This is the control panel of a hanging gripper tool, and it also holds the front bearing of the gripper's shaft. From the shaft's axis, x across and y up, it takes a bearing housing (56 mm pilot, four M5 and four 11 mm tube passages at radius 35); the boom's foot (M6 at ±33, ±48; 6 mm dowels at −35, 35 and 35, −35); and six pillars with 12 mm pilots and M8 screws at x ±83, y 34, −74 and −254. Three handle pods centre on (±71, −21) and (0, −244), each with three 16 mm button valves and three M5 screws. An M20 x 1.5 indicator sits at (0, −125), and M8 cover screws at (±71, −125). Two label plates lie on the front, one with M3 screws at (±44.5, −164) and (±44.5, −208), the other at (±20.5, −86). Fourteen small valves and distributors hang behind on M4 screws. The cover's groove is 190 x 378 mm, with cut upper corners. The bearing presses with up to 1.9 kN when a hand also pulls on the gripper, and a hand may pull a pod with 200 N. Ten a year.

Nearly all the work here is holes in one flat sheet, so I laser cut the outline from 10 mm aluminium and then drill, bore and tap it. At 189 x 377 mm it leaves 0.5 mm all round in the cover's groove.

The thickness comes from the fasteners. M5 and M6 threads get the full 10 mm. The valves' M4 threads are blind, 7.1 mm deep with the core at 8.5 mm, so the front stays unbroken. The pillars' M8 screws are countersunk flush on the operator's side, and 12 mm recesses 2.2 mm deep locate the pillars behind. About 3.3 mm of metal remains between the two.

The 56 mm seat for the bearing housing is bored from the rear with a lead-in, since a laser edge is not true enough to centre a shaft. The dowel holes are 0.02 mm under size and grip their pins. Small M3 threads take the label plates; thirteen spare M4 holes, two spare M3 ones and a 9 mm access hole complete the panel.

The part in CadQuery (millimetres):

```python
"""Face plate."""

from math import cos, radians, sin, sqrt
import cadquery as cq

PITCH = {3: 0.5, 4: 0.7, 5: 0.8, 6: 1, 8: 1.25, 10: 1.5, 12: 1.75}
CLEAR = {3: 3.4, 4: 4.5, 5: 5.5, 6: 6.6, 8: 9, 10: 11, 12: 13.5}
SUNK_HEAD = 2.24  # ISO 10642 head, in diameters
LEAD_IN = 0.5
RING_FIT = 0.02
DOWEL_D = 6
DOWEL_SEAT = DOWEL_D - RING_FIT
SHROUD_X = 99
SHROUD_TOP = 112
SHROUD_BOTTOM = -274
SHROUD_CORNER = 45
SHROUD_WALL = 4
SHROUD_R = 6
SHROUD_GAP = 0.5
TAB_AT = (71, -125)
PLATE_T = 10
PILLAR_X, PILLAR_ROWS = 83, (34, -74, -254)
PILLAR_PILOT_D = 12
PILLAR_PILOT_L = 2
INDICATOR_AT = (0, -125)
INDICATOR_THREAD = 20
ACCESS_AT, ACCESS_D = (0, -70), 9
SPARE_HOLES = [(-84, -101), (-81, -161), (-62, -167), (-81, -200), (-72, -202), (-81, -225), (86, -94), (83, -100), (51, -144), (83, -164), (83, -181), (75, -199), (83, -221)]
PIN_HOLES = [(73, -193), (72, -204)]
DATA_PLATE_Y = -186
DATA_PLATE_PITCH = (89, 44)
WARNING_PLATE_Y = -86
WARNING_PLATE_PITCH = 41


def four(x, y):
    """The corners of a rectangle about the origin."""
    return [(x, y), (-x, y), (-x, -y), (x, -y)]


def ring(r, count, start=0):
    """Even points on a circle."""
    return [(r * cos(radians(start + 360 * k / count)), r * sin(radians(start + 360 * k / count))) for k in range(count)]


def moved(points, x, y, angle=0):
    """Points turned about the origin, then shifted."""
    c, s = cos(radians(angle)), sin(radians(angle))
    return [(x + p * c - q * s, y + p * s + q * c) for p, q in points]


FOOT_SCREWS = four(33, 48)
FOOT_DOWELS = four(35, 35)[1::2]
PILLARS = [(side * PILLAR_X, y) for y in PILLAR_ROWS for side in (1, -1)]
TAB_SCREWS = [(side * TAB_AT[0], TAB_AT[1]) for side in (1, -1)]
DATA_HOLES = four(DATA_PLATE_PITCH[0] / 2, DATA_PLATE_PITCH[1] / 2)
WARNING_HOLES = [(side * WARNING_PLATE_PITCH / 2, 0) for side in (1, -1)]
LABEL_SCREWS = moved(DATA_HOLES, 0, DATA_PLATE_Y) + moved(WARNING_HOLES, 0, WARNING_PLATE_Y)
POD_X, POD_Y, LOW_POD_Y = 71, -21, -244
PODS = [(POD_X, POD_Y, -90), (-POD_X, POD_Y, 90), (0, LOW_POD_Y, 180)]
BUTTONS = [(-26, 8.5), (0, 0), (26, 8.5)]
BUTTON_WAY = 16
POD_SCREWS = [(-17, -19), (17, -19)]
GRIP_SCREW = (0, 18)


def on_pods(points):
    """Where points of a pod fall on the face plate, for all three pods."""
    return [p for pod in PODS for p in moved(points, *pod)]


HOUSING_D = 56
HOUSING_PCR = 35
TUBE_WAY = 11
HOUSING_SCREWS, TUBE_WAYS = ring(HOUSING_PCR, 4), ring(HOUSING_PCR, 4, 45)
MAIN_VALVE, SMALL_VALVE, LOGIC_VALVE, MANIFOLD = (72, 22, 29), (56, 14, 19), (40, 14, 19), (64, 24, 19)
VALVE_EAR = 4
VALVE_THREAD = 7.1

VALVES = {  # size, place
    "Lift valve": (MAIN_VALVE, (-54, -94, 0)),
    "Clamp valve": (MAIN_VALVE, (-54, -118, 0)),
    "Rotate valve": (MAIN_VALVE, (-54, -142, 0)),
    "Regulator": (SMALL_VALVE, (-48, -162, 0)),
    "Run valve": (SMALL_VALVE, (-48, -178, 0)),
    "Run branch": (SMALL_VALVE, (-48, -194, 0)),
    "Sense valve": (SMALL_VALVE, (-48, -210, 0)),
    "Interlock valve": (SMALL_VALVE, (-48, -226, 0)),
    "AND valve": (LOGIC_VALVE, (-54, -242, 0)),
    "Com branch": (SMALL_VALVE, (-6, -170, 90)),
    "Up shuttle": (LOGIC_VALVE, (44, -60, 0)),
    "Down shuttle": (LOGIC_VALVE, (44, -76, 0)),
    "Com shuttle": (LOGIC_VALVE, (44, -92, 0)),
    "Manifold": (MANIFOLD, (-41, -67, 0)),
}


def valve_ears(size):
    return [(side * (size[0] / 2 - VALVE_EAR), 0) for side in (1, -1)]


VALVE_SCREWS = [p for size, place in VALVES.values() for p in moved(valve_ears(size), *place)]
ORIGIN = [(0, 0)]


def head_outline(inset):
    """The shroud's outline, drawn in by inset."""
    x, top, bottom = SHROUD_X - inset, SHROUD_TOP - inset, SHROUD_BOTTOM + inset
    corner = SHROUD_CORNER - inset * (2 - sqrt(2))
    points = [(-x, bottom), (x, bottom), (x, top - corner), (x - corner, top), (corner - x, top), (-x, top - corner)]
    return cq.Sketch().polygon(points + points[:1]).vertices().fillet(max(SHROUD_R - inset, 2)).reset()


FACE_THREADS = {3: LABEL_SCREWS + PIN_HOLES, 4: SPARE_HOLES, 5: HOUSING_SCREWS + on_pods(POD_SCREWS + [GRIP_SCREW]), 6: FOOT_SCREWS, 8: TAB_SCREWS}

back = cq.Workplane("XY", origin=(0, 0, -PLATE_T))

# Housing seat, with its lead-in at the back
piece = (
    cq.Workplane("XY")
    .placeSketch(head_outline(SHROUD_WALL + SHROUD_GAP))
    .extrude(-PLATE_T)
    .pushPoints(ORIGIN)
    .hole(HOUSING_D)
    .faces("<Z")
    .edges("%CIRCLE")
    .edges(cq.selectors.RadiusNthSelector(-1))
    .chamfer(LEAD_IN)
)

# Holes from the front
piece = (
    piece.pushPoints(PILLARS)
    .cskHole(CLEAR[8], SUNK_HEAD * 8, 90)
    .pushPoints(TUBE_WAYS)
    .hole(TUBE_WAY)
    .pushPoints([ACCESS_AT])
    .hole(ACCESS_D)
    .pushPoints(on_pods(BUTTONS))
    .hole(BUTTON_WAY)
    .pushPoints(FOOT_DOWELS)
    .hole(DOWEL_SEAT)
    .pushPoints([INDICATOR_AT])
    .hole(INDICATOR_THREAD)
)
for d, points in FACE_THREADS.items():
    piece = piece.pushPoints(points).hole(d)

# Pillar pilots and blind valve threads from the back, each thread with the core hole that runs on below it
piece = (
    piece.copyWorkplane(back)
    .pushPoints(PILLARS)
    .circle(PILLAR_PILOT_D / 2)
    .cutBlind(PILLAR_PILOT_L + 0.2)
    .pushPoints(VALVE_SCREWS)
    .circle(4 / 2)
    .cutBlind(VALVE_THREAD)
    .pushPoints(VALVE_SCREWS)
    .circle((4 - PITCH[4]) / 2)
    .cutBlind(VALVE_THREAD + 2 * PITCH[4])
)

result = piece
```
